Between a small motor and a toy car's wheel, this gear takes the first reduction and passes it on. It turns loose on a fixed 2 mm steel pin between two plastic walls 7.1 mm apart. Measured along the pin from the motor-side wall, the motor's pinion (9 teeth, module 0.5, profile shift +0.35) lies at 0.6 to 4.0 mm, 9.25 mm from the pin. The next wheel (34 teeth, shift −0.35) lies at 4.0 to 6.5 mm, 10.75 mm away. That next gear's own pinion comes within 7.9 mm of the pin beside the first mesh. Round the pin the wall has a recess 4.4 across and 0.4 deep. The motor runs at 13,000 rpm and stalls at 3.7 mN·m. The gears are greased and should run quietly; 400,000 are needed a year.

Two meshes on one pin call for a compound gear. I mould it in acetal, which runs on steel and on itself with little grease.

The 9.25 mm distance gives 28 teeth against the motor's 9. The wheel has a shift of −0.35, which balances the pinion's +0.35 and keeps the plain centre distance. Its tips reach 7.3 mm, clear of the neighbouring pinion. The small end has 9 teeth with +0.35, which lessens their undercut.

At stall it carries 3.7 × 28/9 × 0.92 = 10.6 mN·m, or 4.7 N on a tooth at 2.25 mm radius. The wheel is 2.5 mm wide, with a web thinned from one side.

A hub 5.7 across stands 0.4 mm proud and runs on the wall outside the recess. The gate sits inside that ring, so its mark turns free. The gear is 6.6 mm long, which leaves about 0.5 mm of end play, and its bore is 2.1 mm.

CAD program (build123d, mm):

```python
"""First drive gear. Its hub stands proud of the wheel's back, and runs on the housing's motor-side wall.
z = 0 is the wheel's back, 0.4 mm from that wall when the hub touches it; z points away from the motor."""

import math
from build123d import *

def polar(radius, angle, centre=(0, 0)):
    return centre[0] + radius * math.cos(math.radians(angle)), centre[1] + radius * math.sin(math.radians(angle))


PIN_D = 2.0
MODULE = 0.5
PRESSURE_ANGLE = 20
BACKLASH = 0.1
PINION_TEETH = 9
SHIFT = 0.35  # profile shift of the pinions
DRIVE_TEETH = (28, 34, 35)
WHEEL_WIDE = 2.5
GEAR_BOSS, GEAR_L, GEAR_HUB_D = 0.4, 6.6, 5.8


def turned(*profile):
    """A profile of (radius, z) revolved about z."""
    return Solid.revolve(Face(Wire.make_polygon([(r, 0, z) for r, z in profile])), 360, Axis.Z)


def rod(d, z0, z1):
    return turned((0, z0), (d / 2, z0), (d / 2, z1), (0, z1))


def gear_outline(teeth, shift, module=MODULE):
    """Involute teeth, the first on +x."""
    angle = math.radians(PRESSURE_ANGLE)
    pitch = module * teeth / 2
    base, root, tip = pitch * math.cos(angle), pitch + module * (shift - 1.25), pitch + module * (shift + (0.9 if shift > 0 else 1))
    involute = lambda a: math.tan(a) - a
    half = lambda r: math.degrees((module * (math.pi / 2 + 2 * shift * math.tan(angle)) - BACKLASH / 2) / (2 * pitch) + involute(angle) - involute(math.acos(min(base / r, 1))))
    radii = (root, (root + tip) / 2, tip) if base - root < 0.25 else (base, (base + tip) / 2, tip)
    edges = []
    for k in range(teeth):
        turn = 360 * k / teeth
        for side in (-1, 1):
            edges.append(Edge.make_three_point_arc(*[polar(r, turn + side * half(r)) for r in radii]))
            if radii[0] > root:
                edges.append(Edge.make_line(polar(root, turn + side * half(root)), polar(base, turn + side * half(base))))
        start, end = turn + half(root), turn + 360 / teeth - half(root)
        edges.append(Edge.make_three_point_arc(polar(tip, turn - half(tip)), polar(tip, turn), polar(tip, turn + half(tip))))
        edges.append(Edge.make_three_point_arc(*[polar(root, a) for a in (start, (start + end) / 2, end)]))
    return Face(Wire(edges))


def teeth_from(outline, z0, z1):
    return Solid.extrude(outline.moved(Location((0, 0, z0))), (0, 0, z1 - z0))


def gear_wheel(teeth):
    """A toothed rim on a web, from z = 0 to WHEEL_WIDE."""
    rim, hub = MODULE * teeth / 2 - 1.9, GEAR_HUB_D / 2
    return teeth_from(gear_outline(teeth, -SHIFT), 0, WHEEL_WIDE).cut(turned((hub, 0), (rim, 0), (rim - 0.2, 1.1), (hub + 0.2, 1.1)))


def make_compound_gear(teeth):
    with BuildPart() as gear:
        add(gear_wheel(teeth))
        add(teeth_from(gear_outline(PINION_TEETH, SHIFT), WHEEL_WIDE, GEAR_L - GEAR_BOSS))
        add(rod(PIN_D + 0.1, 0, GEAR_L), mode=Mode.SUBTRACT)
    return gear.part


teeth = DRIVE_TEETH[0]

with BuildPart() as gear:
    add(make_compound_gear(teeth))
    add(turned((0, -GEAR_BOSS), (GEAR_HUB_D / 2 - 0.05, -GEAR_BOSS), (GEAR_HUB_D / 2, 0), (0, 0)))
    add(rod(PIN_D + 0.1, -GEAR_BOSS, 0), mode=Mode.SUBTRACT)

result = gear.part
```
